Two wall frames meet at a right angle inside an air duct, and this part ties their rails together in the corner. It also carries the earth connection from one frame to the other.

Both rails show a flat aisle face. A horizontal slot for M5 slot nuts runs along each, with a 6.4 mm mouth; nuts can sit anywhere along it. Measured from the slot's centreline, a panel begins 12.5 mm toward the window, and the part must stay clear of it. The M5 screws have toothed washers 10 mm across.

One frame may hang on the other. Each tie then takes 90 N, parallel to the corner line. The air is dry and up to 46 °C. We fit eight to a duct and build 500 ducts a year, so 4,000.

An angle with one screw in each leg does this job. I make it from 4 mm S235 steel, laser cut, bent once, tumbled and powder coated, with the screw seats masked so that the toothed washers reach bare metal.

The height is 24 mm, centred on the slot, which leaves 0.5 mm to the panel. The legs are 70 mm long, with a 5.5 mm hole 50 mm from the outer corner in each. At 90 N the bend sees 90 × 50 = 4,500 N mm on a section modulus of 4 × 24² / 6 = 384 mm³, or 12 MPa; an equal twist adds about 40 MPa of shear.

The inside bend radius is 4 mm, equal to the thickness. The outside radius of 8 mm keeps the tie off the corner itself, so both legs can lie flat on the rails.

The part in CadQuery (millimetres):

```python
"""Corner tie."""

import cadquery as cq

M5_CLEAR = 5.5
PLATE = 4
BAR_H = 24
TIE_LEG, TIE_SCREW = 70, 50  # the tie's legs lie on the rails' aisle faces


def angle_section(leg_x, leg_y, thickness):
    """A bent angle with its outer corner on the origin."""
    return (
        cq.Workplane("XY")
        .moveTo(leg_x, 0)
        .lineTo(leg_x, thickness)
        .lineTo(2 * thickness, thickness)
        .tangentArcPoint((thickness, 2 * thickness), relative=False)
        .lineTo(thickness, leg_y)
        .lineTo(0, leg_y)
        .lineTo(0, 2 * thickness)
        .tangentArcPoint((2 * thickness, 0), relative=False)
        .close()
    )


leg = TIE_LEG
thickness = PLATE
height = BAR_H
screws = (TIE_SCREW, TIE_SCREW)
rows = (0,)

angle = angle_section(leg, leg, thickness).extrude(height / 2, both=True)
x_leg_holes = (
    cq.Workplane("XZ")
    .pushPoints([(screws[0], z) for z in rows])
    .circle(M5_CLEAR / 2)
    .extrude(-thickness)
)
y_leg_holes = (
    cq.Workplane("YZ")
    .pushPoints([(screws[1], z) for z in rows])
    .circle(M5_CLEAR / 2)
    .extrude(thickness)
)

result = angle.cut(x_leg_holes).cut(y_leg_holes)
```
